The feet of a walking toy stand on rollers that may turn only forward. This part locks one roller against turning back. Datum: the roller's axis; x toward the heel, y up, z along the axis, zero at mid-roller.

- The roller has a ratchet of 18 teeth, 3.4 mm wide, between two 14 mm tyres. Root radius is 4.6 mm, tip radius 5.5 mm. The locking faces are radial; one stands 22° forward of straight up and pushes toward the heel.
- Half bearings of 2.3 mm in two cheeks, |z| = 6.1 to 7.5, at (4, 9.3), carry the part.
- It must drop into the teeth with no spring, and lift as they pass. A rib stops it 12° above rest.
- Worst load: 15 N at one tyre, which is 15 × 7 / 4.6 = 23 N at the root of a tooth.
- Dry, indoors, some dust.
- 400,000 a year, four in each toy.

Gravity does the work of a spring here, so the nose hangs forward and below its pins and falls into the teeth. Its tip rests 0.2 mm above the ratchet's root, 7.4 mm from the pivot.

Direction matters more than strength. The tooth's push passes 2.6 mm from the pivot, on the side that draws the nose deeper, so load locks it instead of throwing it out. Each 2 mm pin carries about 12 N, 0.95 mm from the barrel: 12 × 0.95 / 0.785 = 15 MPa in bending.

The nose is 2.6 mm thick, which leaves 0.4 mm to the tyre on each side. The barrel between the pins is 11.7 mm long against 12.2 mm between the cheeks, and the pins have 0.3 mm of play, so it falls freely. A flat back, nearly 4 mm long, meets the rib.

Barrel, pins and nose are one PA6 moulding: tough under the clicking, and it needs no separate axle.

The model, in FreeCAD:

```python
"""Pawl. About its pins; its nose lies in a gap of the ratchet."""

from math import cos, radians, sin

import FreeCAD as App
import Part
from FreeCAD import Vector

RATCHET_R = (4.6, 5.5)
PAWL_AT = (4, 9.3)
PAWL_TIP_ANGLE = 110
PAWL_PIN_D = 2
CHEEK_X = 6.1


def polar(r, angle, at=(0, 0)):
    return at[0] + r * cos(radians(angle)), at[1] + r * sin(radians(angle))


def pawl_nose():
    """Corners about the pawl's pins, from its tip; the fourth and fifth bound its back."""
    tip = Vector(*polar(RATCHET_R[0] + 0.2, PAWL_TIP_ANGLE), 0) - Vector(*PAWL_AT, 0)
    return [tip + Vector(x, y, 0) for x, y in ((0, 0), (0.25, 0.12), (2.2, 2.1))] + [Vector(0.8, -1.2, 0), Vector(-0.6, 1.4, 0)] + [tip + Vector(x, y, 0) for x, y in ((0.9, 3.8), (-0.3, 1.4))]


corners = [p + Vector(0, 0, -1.3) for p in pawl_nose()]
nose = Part.Face(Part.makePolygon(corners + corners[:1])).extrude(Vector(0, 0, 2.6))

r, end = PAWL_PIN_D / 2, CHEEK_X - 0.25
pawl = nose.multiFuse([
    Part.makeCone(1.6, 1.75, end, Vector(0, 0, -end)),
    Part.makeCone(1.75, 1.6, end),
    Part.makeCylinder(r, 2 * (end + 1.5), Vector(0, 0, -end - 1.5)),
    Part.makeCone(r - 0.3, r, 0.3, Vector(0, 0, -end - 1.8)),
    Part.makeCone(r, r - 0.3, 0.3, Vector(0, 0, end + 1.5)),
])

result = pawl.removeSplitter()
Part.show(result)
```
